The front of a household robot rests on one swivelling caster, and this is its roller. It runs on hard floors and carpet, among hair and grit, and the robot often turns on the spot.
- Axle: a fixed 3 mm stainless pin, 12.5 mm above the floor, 7 mm behind the swivel axis.
- Fork: cheeks 24.2 mm apart, front wall 13.2 mm ahead of the axle, roof 14 mm above it.
- Load: 5 N steady, with knocks from 15 mm door sills.
- Speed: 0.28 m/s, about 210 rpm.
- No grease, and no separate bearing.
- 60,000 a year.

The axle's height sets the diameter at 25 mm. What remains open is the profile, and turning on the spot decides it: a straight cylinder would scrub along its whole width. The roller is therefore a barrel, 25 mm across in the middle and 20.4 mm at the ends, which touches a hard floor only near its centre. It is 23 mm wide, which leaves 0.6 mm at each cheek.

PA6 runs dry on steel and takes knocks. The bore opens from 3.12 mm in the middle to 3.36 mm at both ends, as two core pins meet there and need draft. It therefore bears on the pin only near the middle. If that band is 2 mm wide, the pressure is 5 N / (3 x 2 mm) = 0.83 MPa. The pin's surface is rubbed at 0.033 m/s, which makes 0.0275 MPa m/s, and dry PA6 stands about 0.1. The band widens as it wears in.

Solid, the barrel would sink as it cools. A 2 mm web joins a thin hub to the rim instead, and the mould parts through it. The gate is on the web, where its stub touches neither the floor nor a cheek.

The part in CadQuery (millimetres):

```python
"""Caster roller, drawn on end: z runs along the axle, from the roller's middle."""

import cadquery as cq

CASTER_R = 12.5
CASTER_W = 23

half = CASTER_W / 2
roller = (
    cq.Workplane("XZ")
    .moveTo(CASTER_R - 2.3, -half)
    .threePointArc((CASTER_R, 0), (CASTER_R - 2.3, half))
    .polyline(
        [
            (9, half), (8.8, 1), (3.2, 1), (3, half), (1.68, half), (1.56, 0),
            (1.68, -half), (3, -half), (3.2, -1), (8.8, -1), (9, -half),
        ],
        includeCurrent=True,
    )
    .close()
    .revolve(360, (0, 0), (0, 1))
)

result = roller
```
